Inside a robot vacuum, the dust bin's rear wall stands in front of the suction blower, and this seal joins the bin's 28 mm air outlet to the blower's 26 mm inlet on the same axis. The blower's face is flat and 54 mm across; the bin's wall is 3.4 mm from it on the axis and leans by 0.6°, and the notch for the seal is 44 mm wide. Suction is 1.5 kPa, the bin slides down past the seal each time it is put back, and the yearly need is 100,000.

The bin's wall leans, so the gap runs from about 3.2 mm at the top of the ring to 3.6 mm at the bottom. A thin hard gasket would leak at one end. I cut the ring from 5 mm foam, which is squeezed by 1.4 to 1.8 mm all round and pushes the bin back only gently.

The outside is 43.2 mm, the most that the 44 mm notch takes with a little play. The hole is 27 mm, between the sizes of inlet and outlet, so neither gets a step of more than half a millimetre. That leaves a land 8.1 mm wide, which resists being rolled over as the bin slides down across it; a narrow ring of the same thickness would fold. The foam stays on the blower, out of the user's hands, when the bin is emptied.

The model, in FreeCAD:

```python
"""Blower seal."""

import FreeCAD as App
import Part
from FreeCAD import Vector

AIR_D = 28

thickness = 5

outer = Part.makeCylinder((AIR_D + 15.2) / 2, thickness)
inner = Part.makeCylinder((AIR_D - 1) / 2, thickness)

result = outer.cut(inner)
Part.show(result)
```
